One pad a year is wanted for the upper half of a rigid brace that presses on the back of an exoskeleton pilot's pelvis. Heights count from the hip axis: the brace's shell runs from 20 to 210 mm, flat for 124 mm across the middle and then curving forward on each side at an inside radius of 75 mm through some 47°, and a belt pad already covers it up to 120 mm, with its face 10 mm in front of the shell. With both hips driving at their peak about 800 N falls on this upper half, on skin that may feel nothing, with sweat and hours of wear.

The pad must continue the belt pad without a step, since a ridge would gather the load on insensitive skin. That leaves 10 mm for the foam and the tape behind it.

It is 88 mm high and runs from 122 mm to the shell's upper edge at 210 mm, with 2 mm of air above the belt pad. Each side wraps through 50°, slightly more than the shell, so foam and not the shell's edge meets the flank.

Cut flat from foam sheet, it is a plain strip about 244 mm long along its middle line. It bends on to the shell by hand, so one piece a year needs no shaped tool. Hook-and-loop tape holds it, and it comes off for washing. Closed, this tape is about 2.5 mm thick, so the foam is 7.5 mm: with 10 mm of foam the pad would stand 2.5 mm proud of the belt pad. The tape covers the whole back, so that no part of the foam lies hollow.

Seen from behind it covers about 230 × 88 mm, so 800 N presses with roughly 40 kPa. The skin's small vessels can close at little more than 4 kPa, so this is bearable only as a passing peak, and the pilot may not feel it last too long. The controller must not hold the hips at their peak, and a helper must look at the skin after every wearing, the first ones being short.

The model, in FreeCAD:

```python
"""Lumbar pad. The origin is at the pilot's left end of its middle line, at half its height, 166 mm above the hip axis; Z is up."""

import math
import FreeCAD as App
import Part
from FreeCAD import Vector

WEBBING = 2
BRACE_WRAP = 50
BELT_HALF = 138
BELT_REAR_R = 76
LUMBAR_PAD = (7.5, 88)
TAPE_T = 2.5  # closed hook-and-loop tape, between the brace's shell and the whole back of the lumbar pad
LUMBAR_BEND = (BELT_REAR_R - (WEBBING + LUMBAR_PAD[0]) / 2 - TAPE_T, BRACE_WRAP)

thick, wide = LUMBAR_PAD
radius, angle = LUMBAR_BEND
length = 2 * (BELT_HALF - BELT_REAR_R)
inner, outer = radius - thick / 2, radius + thick / 2

# Centres of the two bends
heading = math.radians(angle)
first = Vector(0, radius, -wide / 2)
second = first + Vector(length * math.cos(heading), length * math.sin(heading), 0)


def on_bend(centre, r, turn):
    """The point on a bend where the pad has turned left by this angle."""
    a = math.radians(turn)
    return centre + Vector(r * math.sin(a), -r * math.cos(a), 0)


def bend(centre, r, start):
    return Part.Arc(*[on_bend(centre, r, start + angle * k / 2) for k in range(3)]).toShape()


def line(p, q):
    return Part.LineSegment(p, q).toShape()


profile = Part.Wire([
    bend(first, outer, 0),
    line(on_bend(first, outer, angle), on_bend(second, outer, angle)),
    bend(second, outer, angle),
    line(on_bend(second, outer, 2 * angle), on_bend(second, inner, 2 * angle)),
    bend(second, inner, angle),
    line(on_bend(second, inner, angle), on_bend(first, inner, angle)),
    bend(first, inner, 0),
    line(on_bend(first, inner, 0), on_bend(first, outer, 0)),
])

result = Part.Face(profile).extrude(Vector(0, 0, wide))
Part.show(result)
```
